An actuator's rod pushes and pulls on an 8 mm pin of 316 between two 10 mm plates that stand 60 mm apart, and this part must keep that pin from bending; an underwater arm has one at the shoulder and one at the elbow, 60 a year. The rod's eye, 12 mm wide, sits 15 mm to one side of the middle and sweeps a radius of 12 mm, and its shank, which is round and up to 20 mm thick from 9 mm off the pin's axis on, leaves the pin at anything from 21° to 223° from the direction in which the part can be fixed to the plates, which are drilled to suit. The rod's force is 6 kN when driven and up to 11 kN at rest; a 6 mm cable passes close round the pin beside the plate farther from the eye, an 8 mm one must be clipped to the part, and the pin must be kept from sliding out.

Across the bare gap, 6 kN would bend the pin with 6000 × 15 × 45/60 ÷ 50 mm³ = 1350 MPa. So a block fills the fork and holds the pin right beside the eye, in a slot 12.4 mm wide. The shorter side is still 8.8 mm thick, and the stress falls to about 460 MPa.

At rest, though, 11 kN make that 460 × 11/6 = about 840 MPa, and the pin of 316 would bend: it yields at about 200 MPa when soft, and at some 700 when cold-drawn. So the pin must be of 17-4PH steel, aged to H1025, which yields at 1000 MPa, and its designer is asked to change it before the arm is built. It stays 8 mm thick, and the block's bore suits it as it is. That steel pits sooner in seawater, so the pin goes in greased and is looked at in each service.

The block is milled from 316 for seawater. The bore is reamed through before the slot parts it, which keeps both halves in line.

Round the pin the block has a radius of 7.5 mm, which the shank's inner end clears by 1.5 mm. Its tail bridges the slot from 13.5 mm on, clear of the eye's sweep. The tail's flank slopes at 21° and lies 11.2 mm from the rod's axis at that limit, so the shank clears it by 1.2 mm.

An M4 thread in each end fixes the tail to the plates. A set screw holds the pin, a thread in the flank takes the clip, and the boss is cut back beyond 17.5 mm for the passing cable.

CAD program (build123d, mm):

```python
"""Clevis. Spans the fork of shoulder or elbow and bridges the rod's eye, so that the pin is held on both sides of it."""

import math
from build123d import *

PITCH = {2: 0.4, 3: 0.5, 4: 0.7, 5: 0.8, 6: 1, 8: 1.25}
LEAD = 0.5  # lead-in chamfers
ROD_OFFSET = 15
END_PLAY = 0.1
PIN_D = 8  # the pin is asked for in 17-4PH, H1025, since 11 kN at rest bend it with 840 MPa
EYE_W = 12
CLEVIS_R, CLEVIS_BRIDGE, CLEVIS_BACK, CLEVIS_FLANK, CLEVIS_SCREW, CLEVIS_SET_SCREW_AT = 7.5, (13.5, 31), 13.8, (21, 11.2), (24, -7), 5
CLEVIS_RELIEF = (9, 17.5)  # its boss is cut back, where the lead to the forearm passes
CLIP_AT = (17.5, 8)
FORK_IN = 30
DOWN = (Align.CENTER, Align.CENTER, Align.MAX)


def polar(radius, angle, centre=(0, 0)):
    return centre[0] + radius * math.cos(math.radians(angle)), centre[1] + radius * math.sin(math.radians(angle))


def facing(point, way):
    """A place whose z points out of the face."""
    return Plane(point, z_dir=way).location


def on_level(z, points, way=1):
    return Locations(*[facing((x, y, z), (0, 0, way)) for x, y in points])


def hole(d, depth, lead=0):
    Cylinder(d / 2, depth, align=DOWN, mode=Mode.SUBTRACT)
    if lead:
        Cone(d / 2, d / 2 + lead, lead, align=DOWN, mode=Mode.SUBTRACT)


def tapped(d, depth, pitch=None):
    """A blind thread, drilled three pitches deeper."""
    pitch = pitch or PITCH[d]
    hole(d, depth)
    hole(core_d(d, pitch), depth + 3 * pitch)


def core_d(d, pitch):
    return round((d - pitch) * 20) / 20


def rounded(points):
    """A polygon; a third number rounds that corner."""
    area = sum(a[0] * b[1] - a[1] * b[0] for a, b in zip(points, (*points[1:], points[0])))
    with BuildSketch() as sketch:
        Polygon(*[p[:2] for p in (points if area > 0 else points[::-1])], align=None)
        for x, y, radius in (p for p in points if len(p) == 3):
            fillet(sketch.vertices().sort_by_distance((x, y, 0))[0], radius)
    return sketch.sketch


def on_flank(along, aside):
    return polar(aside, CLEVIS_FLANK[0] - 90, polar(along, CLEVIS_FLANK[0]))


CLIP_SEAT = Plane((*on_flank(CLIP_AT[0], CLEVIS_FLANK[1]), CLIP_AT[1]), x_dir=(*polar(1, CLEVIS_FLANK[0]), 0), z_dir=(*polar(1, CLEVIS_FLANK[0] + 90), 0)).location

(angle, offset), (floor, end) = CLEVIS_FLANK, CLEVIS_BRIDGE
tip = (end, end * math.tan(math.radians(angle)) - offset / math.cos(math.radians(angle)))
with BuildPart() as clevis:
    with BuildSketch():
        add(rounded((on_flank(CLEVIS_R, 0), (*on_flank(CLEVIS_R, offset), 6.2), (*tip, 1.5), (end, -CLEVIS_BACK, 8), (6, -CLEVIS_BACK, 8), polar(CLEVIS_R, 227))))
        Circle(CLEVIS_R)
    extrude(amount=FORK_IN, both=True)
    with Locations((floor, 0, -ROD_OFFSET)):
        Box(end, 2 * end, EYE_W + 4 * END_PLAY, align=(Align.MAX, Align.CENTER, Align.CENTER), mode=Mode.SUBTRACT)
    with Locations((CLEVIS_RELIEF[0], 0, CLEVIS_RELIEF[1])):
        Box(end, 2 * end, FORK_IN, align=(Align.MAX, Align.CENTER, Align.MIN), mode=Mode.SUBTRACT)
    for side, boss_end in ((-1, FORK_IN), (1, CLEVIS_RELIEF[1])):
        with on_level(side * boss_end, [(0, 0)], side):
            hole(PIN_D, boss_end, LEAD)
        with on_level(side * FORK_IN, [CLEVIS_SCREW], side):
            tapped(4, 7.5)
    with Locations(facing((0, CLEVIS_R, CLEVIS_SET_SCREW_AT), (0, 1, 0))):
        hole(4, CLEVIS_R)
    with Locations(CLIP_SEAT):
        hole(4, CLEVIS_BACK)

result = clevis.part
```
